Between a lithium battery and the circuit board over it we need a guard that holds the battery down and keeps the board's soldered pins away from the cells. Take z = 0 at the tops of four posts, at (-49, -31), (-49, -13), (28, -13) and (28, -41), each with a 2.9 mm screw that also holds the board. The board's underside must lie at z = 3.6. The battery is two cells side by side, 68 mm along x and 37 mm across, centred on (-11, -24), with its top 0.1 mm below zero. At each end of it a rib of 1.3 x 9 mm rises to z = 1, centred on x = -46.3 and 24.3, y = -22. The board's pins come through it at x = -48.5, from -41.9 to -30.1, from -25 to -9 and from -3.5 to 12.5. Plugs are pushed down onto the board from above. The yearly need is 20,000.

The guard is also the board's spacer, so one set of screws holds both. Four 6 mm sleeves, 3.6 mm high, stand on the posts and carry the board.

Between them a plate 1 mm thick, 85 x 29 mm, covers the crowns of both cells. A tab 8 mm wide runs out to the fourth screw, which lies beyond the plate's edge. Two slots fit over the ribs at the battery's ends with 0.15 mm a side, so the guard is located before any screw goes in.

Three thin ribs, 2.6 mm high, reach up to the board at x = -27.5, -6.5 and 18. They prop it when a plug is pushed on, and they are placed to pass between the pins.

ABS insulates, and injection moulding forms everything from a flat parting at the underside.

The model, in build123d:

```python
"""Battery cover. Zero on its underside. Screwed down with the main board, it holds the pack in its pocket and keeps the board's pins off it"""

import math
from build123d import *

UNDERSIDE = 2
WALL = 2.2
RIB = 1.3
DRAFT = 1
PLAY = 0.15
FLOOR = UNDERSIDE + WALL
BOSS_D = 6
SCREW_HOLE = 3.2
PORT_Z = 33
BOARD_T = 1.6
JACK_AXIS = 5
MAIN_TOP = PORT_Z - JACK_AXIS
MAIN_Z = MAIN_TOP - BOARD_T
MAIN_SCREWS = [(-49, -31), (-49, -13), (28, -13), (28, -41)]
CELL_D = 18.5
PACK_LONG = 68
PACK_AT = (-11, -24)
PACK_TOP = FLOOR + CELL_D + 0.1
LID_X, LID_Y, LID_T, LID_RIBS = (-53, 32), (-38, -9), 1, (-27.5, -6.5, 18)  # the battery's cover; its ribs bear on the board between the pins
END_RIB, END_RIBS = (RIB, 9), [(PACK_AT[0] + side * (PACK_LONG / 2 + RIB), PACK_AT[1] + 2) for side in (-1, 1)]


def post(at, d, z0, z1, draft=DRAFT):
    """A drafted pin, d across at its free end z1."""
    root = d / 2 + abs(z1 - z0) * math.tan(math.radians(draft))
    return Solid.make_cone(root, d / 2, abs(z1 - z0), Plane((*at, z0), z_dir=(0, 0, z1 - z0)))


(left, right), (front, back), (x, y), high = LID_X, LID_Y, MAIN_SCREWS[-1], MAIN_Z - PACK_TOP
with BuildPart() as cover:
    with BuildSketch() as plan:
        Polygon((left, front), (2 * x - right, front), (2 * x - right, y + x - right), (right, y + x - right), (right, back), (left, back), align=None)
        fillet(plan.vertices(), 2)
        with Locations(*END_RIBS):
            Rectangle(END_RIB[0] + 2 * PLAY, END_RIB[1] + 2 * PLAY, mode=Mode.SUBTRACT)
    extrude(amount=LID_T)
    with BuildSketch(Plane.XY.offset(LID_T)):
        with Locations(*[(at, (front + back) / 2) for at in LID_RIBS]):
            Rectangle(LID_T, back - front - 2)
    extrude(amount=high - LID_T, taper=DRAFT)
    add([post(at, BOSS_D, LID_T, high) for at in MAIN_SCREWS])
    add([post(at, SCREW_HOLE, high, 0) for at in MAIN_SCREWS], mode=Mode.SUBTRACT)

result = cover.part
```
